At each front corner of a drone, three 12 W lamps need a common mount that also cools them in the rotor's inflow, at up to 50 °C; 200 mounts a year. It hangs on a 5 mm thick plate corner by two M3 screws from above, 12 mm apart across the aircraft. Take the point midway between them on the plate's underside as origin, y aft and z up; the plate's front edge is at y = -10, and that of its lower 3 mm at y = -9.5. The lamps have flat backs, 26 mm square, each held by two M2 screws 16.8 mm apart across the aircraft. The backs are centred at y, z = (-15.5, -3) facing forward, (-6, 13) facing up, and (-5, -22) facing down and 20 degrees forward.

Three lamp backs at three angles and a path for up to 36 W point to one solid aluminium profile. It is 26 mm wide, like the lamps, and milled from 6061 with the profile facing the cutter. Hollow corners have a 3.5 mm radius for the end mill.

An upright web joins three flanges, all 5.5 mm thick to give the screws thread. The plate slides into a 7.5 mm slot between the upper two. Its 5 mm and the screw heads fit in there, and two 6.5 mm holes in the top flange let heads and driver through.

In front of the plate's edge the web thins to a 2.5 mm neck. The top lamp's heat crosses it with a drop of about 12 W × 0.0075 m / (167 × 65 mm²) = 8 K, which I accept. The forward lamp's threads run blind into the middle flange.

The model, in CadQuery:

```python
"""Lamp carrier. Also the heat sink of its three lamps, in the rotor's inflow. Boards and bodies are bedded in thermal paste.
y and z are the drone's own: the brief's origin lies at (0, -197, 101)."""

import math
import cadquery as cq

CAGE_T = 2
RING_Z = 60
POST_LENGTH = 42
RING_TOP = RING_Z + CAGE_T
GUARD_Z = RING_TOP + POST_LENGTH
ARM_T = 5
ARM_Z = GUARD_Z - ARM_T
DECK_POST_LENGTH = ARM_Z - RING_Z
LAMP = 26
LAMP_BOARD_SCREWS = 16.8
LAMP_TILT = math.radians(20)
DOWN_LAMP, FORWARD_LAMP = (-202, 79), (-212.5, 98)  # middle of each lamp's back, as (y, z)
UP_LAMP = (-203, 114)  # lights the ceiling
FLANGE_T = POST_LENGTH - DECK_POST_LENGTH
CARRIER_TOP = GUARD_Z - FLANGE_T
CARRIER_SCREWS = [(-6, -197), (6, -197)]
CARRIER_REAR, CARRIER_WEB, CARRIER_NECK, CARRIER_ACCESS = -192, 5.5, 2.5, 6.5


def slant(y, lift=0):
    """A point of the slanted flange, as (y, z)."""
    return (y, DOWN_LAMP[1] - (y - DOWN_LAMP[0]) * math.tan(LAMP_TILT) + lift / math.cos(LAMP_TILT))


def lamp_plane(at, normal):
    """The back of a lamp, facing out of the carrier."""
    return cq.Workplane(cq.Plane(origin=(0, *at), xDir=(1, 0, 0), normal=normal))


down_lamp = lamp_plane(DOWN_LAMP, (0, -math.sin(LAMP_TILT), -math.cos(LAMP_TILT)))
forward_lamp = lamp_plane(FORWARD_LAMP, (0, -1, 0))
up_lamp = lamp_plane(UP_LAMP, (0, 0, 1))
board_screws = [(-LAMP_BOARD_SCREWS / 2, 0), (LAMP_BOARD_SCREWS / 2, 0)]

# As (y, z): the forward lamp sits on its web, the down lamp under its slanted flange, the up lamp on its top flange. The plate goes into its slot.
web, roof = FORWARD_LAMP[0] + CARRIER_WEB, CARRIER_TOP - CARRIER_WEB
neck, slot = FORWARD_LAMP[0] + CARRIER_NECK, UP_LAMP[1] - CARRIER_WEB
carrier = (
    cq.Workplane("YZ")
    .polyline([
        slant(FORWARD_LAMP[0]), slant(CARRIER_REAR), slant(CARRIER_REAR, CARRIER_WEB), slant(web, CARRIER_WEB),
        (web, roof), (CARRIER_REAR, roof), (CARRIER_REAR, CARRIER_TOP), (neck, CARRIER_TOP),
        (neck, slot), (CARRIER_REAR, slot), (CARRIER_REAR, UP_LAMP[1]), (FORWARD_LAMP[0], UP_LAMP[1]),
    ])
    .close()
    .extrude(LAMP / 2, both=True)
    # the hollow corners
    .edges("|X")
    .filter(lambda e: FORWARD_LAMP[0] + 1 < e.Center().y < CARRIER_REAR - 1)
    .fillet(3.5)
)

# lamp board screws
for lamp in (down_lamp, forward_lamp, up_lamp):
    carrier = carrier.copyWorkplane(lamp).pushPoints(board_screws).hole(2, 6)
# blind: the drill runs on past the thread
carrier = carrier.copyWorkplane(forward_lamp).pushPoints(board_screws).hole(2 - 0.4, 6 + 2)

carrier = (
    carrier
    .copyWorkplane(cq.Workplane("XY", origin=(0, 0, CARRIER_TOP)))
    .pushPoints(CARRIER_SCREWS)
    .hole(3, 6.5)
    # the carrier's screws and their driver pass here
    .copyWorkplane(cq.Workplane("XY", origin=(0, 0, UP_LAMP[1])))
    .pushPoints(CARRIER_SCREWS)
    .hole(CARRIER_ACCESS, CARRIER_WEB)
)

result = carrier
```
